A desktop solar tracker needs a floor that carries its electronics and its turning tower. Positions are in mm from the plate's middle, x toward the tower.

- Tower: four M3 pillars at (80.15, 0), (10.85, 0) and (45.5, ±34.65).
- A servo hangs between them, its case at x 39.4 to 62.2 and y ±6.1, reaching 0.4 mm below the plate's top face. Its nuts, at x 36.9 and 64.7, are fitted from below.
- Controller: four M3 pillars at (-85.46, 17.03), (-37.2, 15.76), (-80.38, -35.04) and (-52.44, -35.04). The board reaches x = -88.
- Charger: one M2 screw at (-7, -27.5). Its board covers x -30.5 to -4.5 and y -30 to 22, on 1 mm foam tape.
- Battery board: held by 1 mm foam tape alone, over x -73.25 to -40.75 and y -32 to 46.
- The plate stands on 8 mm feet with M3 threads, placed freely where their 5.6 mm screw heads clear the taped boards.
- It carries 0.32 kg, plus the push of fingers seating plugs.
- Room: 200 × 105 mm. Dry indoor use. 3,000 a year.

The plate is flat and full of holes, so I laser-cut it from 3 mm plywood. The controller's edge at x = -88 and the pillar at x = 80 set the length: 180 mm covers both. The width is 95 mm, which covers the battery board's edge at y = 46.

The servo dips below the top face, so the plate must be open there. A 55 mm square centred on x = 45.5 clears the case and lets fingers reach both nuts. It still leaves 5.5 mm of wood to each of the four pillar holes.

Four feet are centred 4 mm in from the edges, for a wide stance. A fifth at the middle supports the long span when plugs are pressed onto the boards. Holes are 3.2 mm for M3 and 2.2 mm for M2, and the corners are rounded to 3 mm.

The model, in FreeCAD:

```python
"""Base plate."""

import math
import FreeCAD as App
import Part
from FreeCAD import Vector

PLY = 3
M3_HOLE = 3.2
M2_HOLE = 2.2
BASE_L = 180
BASE_W = 95
BASE_R = 3
FOOT_INSET = 4
OPENING = 55
PAN_X = 45.5
FEET = [(0, 0)] + [(i * (BASE_L / 2 - FOOT_INSET), j * (BASE_W / 2 - FOOT_INSET)) for i in (-1, 1) for j in (-1, 1)]
DECK_PITCH = 49
DECK_HOLE_R = DECK_PITCH / math.sqrt(2)
DECK_PILLARS = [(PAN_X + DECK_HOLE_R * i, DECK_HOLE_R * j) for i, j in ((1, 0), (0, 1), (-1, 0), (0, -1))]
UNO_AT = (-88, 31)
UNO_HOLES = [(13.97, 2.54), (15.24, 50.8), (66.04, 7.62), (66.04, 35.56)]
BOARD_PILLARS = [(UNO_AT[0] + y, UNO_AT[1] - x) for x, y in UNO_HOLES]
CHARGER_AT = (-17.5, -4)
CHARGER_HOLES = [(10.5, -23.5), (-10.5, 23.5)]
CHARGER_SCREW = Vector(*CHARGER_AT, 0) + Vector(*CHARGER_HOLES[0], 0)

plate = Part.makeBox(BASE_L, BASE_W, PLY, Vector(-BASE_L / 2, -BASE_W / 2, 0))
plate = plate.makeFillet(BASE_R, [e for e in plate.Edges if e.BoundBox.ZLength > PLY / 2])

cuts = [Part.makeBox(OPENING, OPENING, PLY + 2, Vector(PAN_X - OPENING / 2, -OPENING / 2, -1))]
for x, y in FEET + DECK_PILLARS + BOARD_PILLARS:
    cuts.append(Part.makeCylinder(M3_HOLE / 2, PLY + 2, Vector(x, y, -1)))
cuts.append(Part.makeCylinder(M2_HOLE / 2, PLY + 2, CHARGER_SCREW - Vector(0, 0, 1)))

result = plate.cut(cuts)
Part.show(result)
```
